We need the upright that backs the cover seam at one front corner of a driverless truck. Measure from the nose plane (front cover's outer face), the midline and the floor. The front cover's inner face lies 2 mm behind the nose plane out to 228 from the midline. It then slopes back at 30° to the side cover and hood, whose inner faces lie 15 behind the plane from 250 outward. The front cover takes M4 screws at 211 out, 210 and 510 high; the hood takes one at 268 out, 615 high. The hood begins at 557. A door latch hooks a 6 mm pin at 272 out, 383 high, and pulls it sideways with up to 100 N. A steel deck at 162 high carries the upright. The battery begins 30 behind the nose plane. Dry indoor use, 300 a year.

Front cover, side cover and hood all meet at this corner, so one folded strip backs all three. It is 4 mm S235, laser cut, folded twice by 30° and then drilled in a jig. Its front face follows the covers' inner faces, so each screw pulls sheet flat on to steel.

At 4 mm an M4 thread gets more than five turns, which saves weld nuts. The inner bend radius equals the thickness.

The strip runs from 198 to 282 mm out, far enough to leave 10 mm of steel beyond the centre of the latch pin's hole. It stands on the deck at 162 and ends at 640, 25 above the hood screw. Its rear face lies 19 mm behind the nose plane, which leaves 11 in front of the battery for the pin and the hook.

CAD program (CadQuery, mm):

```python
"""Battery stile. X = 0 lies 335 behind the nose plane, and +X points rearward; Y = 0 is the midline and Z = 0 the floor.
The part stands on the -Y side, which is the left as one looks forward over the nose."""

import math
import cadquery as cq

NOSE_X = -335
DECK_Z = 162
COVER_T = 2
DOOR_HALF, DOOR_STEP, STEP_ANGLE = 228, 13, 30
CHEEK_X = NOSE_X + DOOR_STEP
STEP_Y = DOOR_HALF + DOOR_STEP / math.tan(math.radians(STEP_ANGLE))
COVER_SCREW_Z, HOOD_SCREW_Z, DOOR_SCREW_Y, CHEEK_SCREW_Y = (210, 510), 615, 211, 268
STILE_T, STILE_Y, STILE_TOP = 4, (198, 282), 640
HANDLE_Y = -297
HANDLE_Z = 383
LATCH_REACH = 25
LATCH_PIN = (6, 10)


def stile_face(gap):
    """The section line of the sheet face that lies gap behind the door and cheek planes."""
    shift = gap * math.tan(math.radians(STEP_ANGLE / 2))
    return [
        (CHEEK_X + gap, -STILE_Y[1]),
        (CHEEK_X + gap, shift - STEP_Y),
        (NOSE_X + gap, shift - DOOR_HALF),
        (NOSE_X + gap, -STILE_Y[0]),
    ]


def upright(point):
    """Selects the vertical edge that stands on a point of the section."""
    return cq.selectors.NearestToPointSelector((*point, (DECK_Z + STILE_TOP) / 2))


def make_battery_stile():
    near, far = stile_face(COVER_T), stile_face(COVER_T + STILE_T)
    body = (
        cq.Workplane("XY", origin=(0, 0, DECK_Z))
        .polyline(near + far[::-1])
        .close()
        .extrude(STILE_TOP - DECK_Z)
        # inner, then outer bend radii
        .edges(upright(near[1]) + upright(far[2]))
        .fillet(STILE_T)
        .edges(upright(far[1]) + upright(near[2]))
        .fillet(2 * STILE_T)
    )

    door_taps = (
        cq.Workplane("YZ", origin=(NOSE_X + COVER_T, 0, 0))
        .pushPoints([(-DOOR_SCREW_Y, z) for z in COVER_SCREW_Z])
        .circle(4 / 2)
        .extrude(STILE_T)
    )
    cheek = cq.Workplane("YZ", origin=(CHEEK_X + COVER_T, 0, 0))
    cheek_tap = cheek.pushPoints([(-CHEEK_SCREW_Y, HOOD_SCREW_Z)]).circle(4 / 2).extrude(STILE_T)
    latch_pin = cheek.pushPoints([(HANDLE_Y + LATCH_REACH, HANDLE_Z)]).circle(LATCH_PIN[0] / 2).extrude(STILE_T)

    return body.cut(door_taps).cut(cheek_tap).cut(latch_pin)


result = make_battery_stile()
```
